- Connects a ball nut to the moving carriage above it. 200 a year.
- Datum: the screw's axis and the face that the nut's flange bears on.
- Nut: body 28 mm diameter and 32 mm long; flange 32 mm high × 48 mm wide, with four M4 screws at ±9.5 mm vertically and ±16.5 mm across.
- Carriage: a flat underside 41.5 mm above the axis, with two 5.5 mm holes for M5 screws, 16 mm behind the flange face and ±14 mm across.
- A fixed beam's side stands 32 mm from the axis.
- Load: 1,074 N peak along the axis, both ways, reversing at every move.
- The nut must settle sideways to the screw's true line at assembly; the screw's far support is adjusted for height.
- Indoors, light oil.

Peak thrust acts 41.5 mm below the carriage, so the joint sees 1,074 N and a tilting moment of 45 N m. A solid block of 6061, milled and bored, is stiff in this direction and light on a moving axis.

The block is 32 mm long, like the nut's body, and 48 mm wide, like its flange, which leaves 8 mm to the fixed beam. The 28.02 mm bore locates the nut, and its mouth is chamfered. Walls are 10 mm at the sides and 5 mm below.

Two M5 threads, 12 mm deep, hold the flat top to the carriage. Tilting about an edge 16 mm away pulls each screw with 45,000 / 16 / 2 = 1.4 kN, below a preload of some 5 kN. Friction from two such screws carries 2 × 5 × 0.15 = 1.5 kN of thrust. I use no dowels, because the clearance in the carriage's holes lets the nut find the screw's line sideways before tightening.

The part in FreeCAD (millimetres):

```python
"""Nut bracket of the machine's Y axis. Here x runs along the screw's axis from the face that the flange bears on, and y points up to the carriage."""

import math
import FreeCAD as App
import Part
from FreeCAD import Vector


def grid(us, vs):
    return [(u, v) for u in us for v in vs]


def both(half, middle=0):
    return (middle - half, middle + half)


PITCH = {2: 0.4, 2.5: 0.45, 3: 0.5, 4: 0.7, 5: 0.8, 6: 1, 8: 1.25, 16: 2}
LEAD_IN = 0.5
FRAME_TOP = 745
DECK_T = 9.8
PAD_T = 5.2
DECK_UNDER = FRAME_TOP + PAD_T
DECK = DECK_UNDER + DECK_T
GUIDES = {
    15: ((15, 12.5, 4, 60, 5.3), (34, 24, 4.5, 57, 26, 26, 6)),
    12: ((12, 8, 3, 25, 4.5), (27, 13, 3, 35, 15, 20, 4)),
    7: ((7, 4.8, 2, 15, 2.3), (17, 8, 1.5, 31, 13, 12, 2.5)),
}
BLOCK_TOP = {size: block[1] for size, (_, block) in GUIDES.items()}
AXIS_H = 32
NUT_D = 28
NUT_L = 32
NUT_HOLES = grid(both(9.5), both(16.5))
POST_T = 50
POST_H = 171
Y_BEAM_H = 35
Y_BEAM_Z = DECK + POST_H
Y_SEAT = Y_BEAM_Z + Y_BEAM_H
Y_NUT = -13
Y_AXIS_X, Y_AXIS_Z = POST_T / 2 + AXIS_H, Y_BEAM_Z + Y_BEAM_H / 2
CARRIAGE_Z = Y_SEAT + BLOCK_TOP[15]
Y_NUT_SCREWS = grid(both(14, Y_AXIS_X), (Y_NUT + NUT_L / 2,))
AXES = {"x": Vector(1, 0, 0), "y": Vector(0, 1, 0), "z": Vector(0, 0, 1)}


def spot(axis, level, point):
    u, v = point
    return Vector(*{"x": (level, u, v), "y": (u, level, v), "z": (u, v, level)}[axis])


def blind(shape, way, level, d, depth, points):
    """Tapped or reamed holes in the face that looks along way; the pilot runs on and ends in the drill's point."""
    core, run_on = (d - PITCH[d], 3 * PITCH[d]) if d in PITCH else (round(d - 0.2, 1), 1.5)
    tip = core / 2 * math.tan(math.radians(20))
    inward = AXES[way[1]] * -int(way[0] + "1")
    for point in points:
        start = spot(way[1], level, point)
        thread = Part.makeCylinder(d / 2, depth, start, inward)
        pilot = Part.makeCylinder(core / 2, run_on, start + inward * depth, inward)
        drill_point = Part.makeCone(core / 2, 0, tip, start + inward * (depth + run_on), inward)
        shape = shape.cut(thread.fuse([pilot, drill_point]))
    return shape


def nut_seat(shape):
    d = NUT_D + 0.02
    shape = shape.cut(Part.makeCylinder(d / 2, NUT_L, Vector(0, 0, 0), AXES["x"]))
    shape = shape.cut(Part.makeCone(d / 2 + LEAD_IN, d / 2, LEAD_IN, Vector(0, 0, 0), AXES["x"]))
    return blind(shape, "-x", 0, 4, 10, NUT_HOLES)


def make_y_nut_bracket():
    top = CARRIAGE_Z - Y_AXIS_Z
    bracket = Part.makeBox(NUT_L, top + 19, 48, Vector(0, -19, -24))
    lower_edges = [
        e for e in bracket.Edges
        if abs(e.CenterOfMass.y + 19) < 1e-4 and abs(abs(e.CenterOfMass.z) - 24) < 1e-4
    ]
    bracket = bracket.makeFillet(5, lower_edges)
    bracket = nut_seat(bracket)
    return blind(bracket, "+y", top, 5, 12, [(y - Y_NUT, x - Y_AXIS_X) for x, y in Y_NUT_SCREWS])


result = make_y_nut_bracket()
Part.show(result)
```
